We need the front flange of a removable control tray on a factory cart. The tray holds screen, gauge and switches, weighs about 15 kg, and is drawn forward by hand for service.

Take the tray's centre as datum. The cart's upright front skin has a cut-out of 546 × 304 mm, with captive M6 nuts at ±279 and ±156 mm. The flange lies on the skin's outer face and must cover the cut-out.

Behind the flange stand the tray's two side cheeks, with inner faces 520 mm apart, and a sloping panel that shows over a height of 278 mm. A foam strip 8 mm wide, centred 146.5 mm above and below the datum, seals against the flange's back.

A rubber bumper begins 175 mm below the datum, and the skin bends 186 mm above it. The yearly need is 50.

The flange joins the tray's welded parts, covers the cut-out and takes the screws. All of that lies in one plane, so it is a window frame laser-cut from 3 mm S235, with cheeks and panel welded to its back.

The opening is 520 × 278 mm, flush with the cheeks and the visible panel. Outside it measures 590 × 344 mm. It laps the skin by 22 mm at the sides and 20 mm above and below, and its lower edge stays 3 mm above the bumper.

Four 6.6 mm holes lie over the nuts, 16 mm from the outer edges. The tray's 150 N is little for four M6 screws, so they go only in the corners and the tray comes off quickly. Between the opening and the skin's cut-out the back keeps a band 13 mm high, which takes the 8 mm foam. The outer corners are rounded to 10 mm, since hands pass them.

The model, in CadQuery:

```python
"""Tray frame."""

import cadquery as cq

SHEET = 3
TRAY_FRAME = (590, 344)
TRAY_OPENING = (520, 278)
TRAY_SCREWS = [(u * 279, v * 156) for u in (-1, 1) for v in (-1, 1)]
CLEAR = {3: 3.4, 4: 4.5, 5: 5.5, 6: 6.6, 8: 9, 10: 11, 12: 13.5, 16: 17.5, 20: 21}


def window_frame(outside, inside, radius, thickness, screws=()):
    frame = (
        cq.Workplane("XY")
        .rect(*outside)
        .extrude(thickness)
        .edges("|Z")
        .fillet(radius)
    )
    if inside:
        opening = (
            cq.Workplane("XY")
            .rect(*inside)
            .extrude(thickness)
            .edges("|Z")
            .fillet(2)
        )
        frame = frame.cut(opening)
    if screws:
        holes = (
            cq.Workplane("XY")
            .pushPoints(screws)
            .circle(CLEAR[6] / 2)
            .extrude(thickness)
        )
        frame = frame.cut(holes)
    return frame


def make_tray_frame():
    return window_frame(TRAY_FRAME, TRAY_OPENING, 10, SHEET, TRAY_SCREWS)


result = make_tray_frame()
```
